Two hand slide valves sit beside an arm of a glass lifter, with a safety catch and a switch. One bracket should hold all four.

Use x along the arm from the hub, y sideways from the arm's centreline, and z as depth.
- Arm: side face at y = 25, with M8 weld studs at x = 222 and 248, z = 91. Their root collars are 9 mm.
- Valves: parallel to x, at y = 58 and 102, z = 112, each starting at x = 270. A fitting with a 13.2 mm thread clamps each one from the hub side.
- Catch and switch: M10 x 1 bodies parallel to y, at x = 306 and 285, z = 78. Their inner ends are at y = 78, and a moving plate passes at y = 76.
- A cover lies at z = 139.

Operators may pull the valves against their stops with 200 N in all. Outdoor use, 200 a year.

The arm's face and the catch's are parallel, and the valves' face is square to both, so one sheet with two bends makes them all. I laser cut 4 mm S355, bend it at 4 mm inside radius and zinc plate it.

The foot lies on the arm, with 11 mm holes that clear the studs' collars. The web stands across at x = 266 to 270, with 13.5 mm holes for the valves' threads. A tab runs on to x = 318 at y = 78 to 82, 2 mm clear of the moving plate. Catch and switch screw into M10 x 1 threads in it.

The tab is a 20 mm strip at z = 68 to 88, and the valves' part of the web starts at z = 92. The 4 mm slot between them lets the tab bend by itself. The web ends at z = 132, 7 mm below the cover.

The valves' 200 N bends the foot at the outer stud's hole with 200 N x 53 mm = 10.6 N m, or 75 MPa at most.

The part in build123d (millimetres):

```python
"""Valve bracket. A foot on the arm, a web that the two valves are clamped to, and a tab for the safety catch and the arming switch."""

from build123d import *

STUD_HOLE = {5: 7.5, 8: 11}
ARM = 50
ARM_BACK = 66
ARM_MID = ARM_BACK + ARM / 2
VALVE_SIDES = (58, 102)
VALVE_DEPTH = 112
VALVE_ROOT = 270
VALVE_PLATE_T, VALVE_PLATE_BEND, VALVE_STUDS = 4, 4, (222, 248)
CATCH_ALONG, CATCH_DEPTH, CATCH_SIDE, CATCH_TAB_W = 306, 78, 78, 20
CATCH_THREAD = 10
ARMING_ALONG = 285


def rod(d, start, end, mode=Mode.ADD):
    """A cylinder between two points."""
    way = Vector(end) - Vector(start)
    with Locations(Plane(Vector(start), z_dir=way).location):
        Cylinder(d / 2, way.length, align=(Align.CENTER, Align.CENTER, Align.MIN), mode=mode)


def bore(d, start, end):
    rod(d, start, end, Mode.SUBTRACT)


def block(xs, ys, zs, mode=Mode.ADD):
    """A box between two values on each axis."""
    with Locations(tuple(sum(span) / 2 for span in (xs, ys, zs))):
        Box(*(abs(b - a) for a, b in (xs, ys, zs)), mode=mode)


def bent_strip(corners, thickness, radius, z0, z1):
    """A strip of sheet from z0 to z1, bent along a middle line through the corners."""
    with BuildSketch(Plane.XY.offset(z0), mode=Mode.PRIVATE) as section:
        with BuildLine():
            FilletPolyline(*corners, radius=radius + thickness / 2)
        trace(line_width=thickness)
    extrude(section.sketch, amount=z1 - z0, dir=(0, 0, 1))


BRACKET_TOE, BRACKET_WEB_END, CATCH_TAB_END = VALVE_STUDS[0] - 12, VALVE_SIDES[1] + 16, CATCH_ALONG + 12
CATCH_BAND = (CATCH_DEPTH - CATCH_TAB_W / 2, CATCH_DEPTH + CATCH_TAB_W / 2)
VALVE_BAND = (CATCH_BAND[1] + 4, VALVE_DEPTH + 20)
VALVE_HOLE_D = 13.5

t = VALVE_PLATE_T
foot, web, tab = ARM / 2 + t / 2, VALVE_ROOT - t / 2, CATCH_SIDE + t / 2
with BuildPart() as bracket:
    bent_strip([(BRACKET_TOE, foot), (web, foot), (web, VALVE_SIDES[0])], t, VALVE_PLATE_BEND, CATCH_BAND[0], VALVE_BAND[1])
    block((VALVE_ROOT - t, VALVE_ROOT), (VALVE_SIDES[0], BRACKET_WEB_END), VALVE_BAND)
    bent_strip([(web, VALVE_SIDES[0]), (web, tab), (CATCH_TAB_END, tab)], t, VALVE_PLATE_BEND, *CATCH_BAND)
    for side in VALVE_SIDES:
        bore(VALVE_HOLE_D, (web - t, side, VALVE_DEPTH), (web + t, side, VALVE_DEPTH))
    for x in VALVE_STUDS:
        bore(STUD_HOLE[8], (x, foot - t, ARM_MID), (x, foot + t, ARM_MID))
    for x in (ARMING_ALONG, CATCH_ALONG):
        bore(CATCH_THREAD, (x, tab - t, CATCH_DEPTH), (x, tab + t, CATCH_DEPTH))

result = bracket.part
```
